A robot's tower is covered by two half shells of 2 mm aluminium sheet that meet in a straight upright joint on each side, with 0.6 mm between them. This part backs each joint from inside, so that the front half can be taken off with M5 screws and put back many times while the rear half keeps the part; 600 are needed a year. Heights count from the shells' lower edge: the arm's lip fills the inside up to 15 mm, a plate begins at 498 mm, and the front shell has 5.5 mm holes 7 mm ahead of the joint at 122, 237, 352 and 467 mm.

The shell's own 2 mm would hold only two and a half turns of M5, too few for a joint that is opened often. A strip 6 mm thick gives seven and a half, and an 8 mm screw through the sheet just fills it.

I make it 28 mm wide and centre it on the joint. Half lies behind the rear shell, where it is welded, so it is of the same 5052. The other half stands out behind the front shell and carries four threads, 7 mm from the joint and midway between the joint and the strip's edge.

The length is 477 mm, from 17 to 494 mm, clear of the lip below and the plate above.

The threads go right through, so the strip can be turned over and the same piece serves both sides of the tower. It is a plain laser-cut blank with 2 mm corners.

CAD program (build123d, mm):

```python
"""Seam strip, lying flat: the joint runs along x = 0, and the front shell's half is at -x.

y counts from the strip's lower end, 17 mm above the shells' lower edge.
STRIP_Z and SEAM_SCREW_Z count from the arm's underside, 102 mm below that edge.
"""

from dataclasses import dataclass
from functools import cache
from build123d import *

UP = (0, 0, 1)
UNDER = (Align.CENTER, Align.CENTER, Align.MAX)
CUT = Mode.SUBTRACT
PITCH = {3: 0.5, 4: 0.7, 5: 0.8, 6: 1, 8: 1.25, 10: 1.5, 12: 1.75}  # ISO 261 coarse threads


@dataclass
class Holes:
    """Like holes: their mouths, the way out of the metal, and the depth of the full diameter or the thread."""

    note: str
    points: list
    out: tuple
    d: float
    depth: float
    kind: str = "drill"  # or "tap", "ream"
    blind: bool = False
    seat: tuple = (0, 0)  # counterbore: diameter, depth
    cone: float = 0  # diameter of a 90 degree countersink
    fine: float = 0  # pitch of a fine thread

    @property
    def pitch(self):
        return self.fine or PITCH[self.d]

    @property
    def core(self):
        return round(self.d - self.pitch + 0.01, 1)

    @property
    def drilled(self):
        return self.depth + (3 * self.pitch if self.blind and self.kind == "tap" else 0)

    def places(self, lift=0):
        """Where a screw's head bears, its z out of the hole."""
        return [Plane(Vector(p) + Vector(self.out) * (lift - self.seat[1]), z_dir=self.out).location for p in self.points]

    def threads(self):
        return [{"male": False, "d": self.d, "pitch": self.pitch, "from": list(p), "to": list(Vector(p) - Vector(self.out) * self.depth)} for p in self.points]


def drill(*tables):
    """Cuts these holes into the part that is being built."""
    for holes in tables:
        with Locations(*holes.places(holes.seat[1])):
            Cylinder(holes.d / 2, holes.depth, align=UNDER, mode=CUT)
            if holes.drilled > holes.depth:
                Cylinder(holes.core / 2, holes.drilled, align=UNDER, mode=CUT)
            if holes.seat[0]:
                Cylinder(holes.seat[0] / 2, holes.seat[1], align=UNDER, mode=CUT)
            if holes.cone:
                Cone(holes.d / 2, holes.cone / 2, (holes.cone - holes.d) / 2, align=UNDER, mode=CUT)


SEAM = 102
LIP_H = 15
TOWER_SEAM = -521
COVER_SCREW_Z = SEAM + 7
SEAM_SCREW_X, SEAM_SCREW_PITCH = -528, 115
SEAM_SCREW_Z = [COVER_SCREW_Z + SEAM_SCREW_PITCH * k for k in range(1, 5)]
STRIP_W, STRIP_T, STRIP_Z = 28, 6, (SEAM + LIP_H + 2, 596)  # behind the tower's seams
STRIP_HOLES = Holes("Seam screws", [(SEAM_SCREW_X - TOWER_SEAM, z - STRIP_Z[0], STRIP_T) for z in SEAM_SCREW_Z], UP, 5, STRIP_T, "tap")


def seam_strip_blank():
    with BuildSketch() as blank:
        RectangleRounded(STRIP_W, STRIP_Z[1] - STRIP_Z[0], 2, align=(Align.CENTER, Align.MIN))
    return blank.sketch


@cache
def make_seam_strip():
    # Welded into the rear shell; the front shell is screwed to it
    with BuildPart() as strip:
        extrude(seam_strip_blank(), amount=STRIP_T)
        drill(STRIP_HOLES)
    return strip.part


result = make_seam_strip()
```
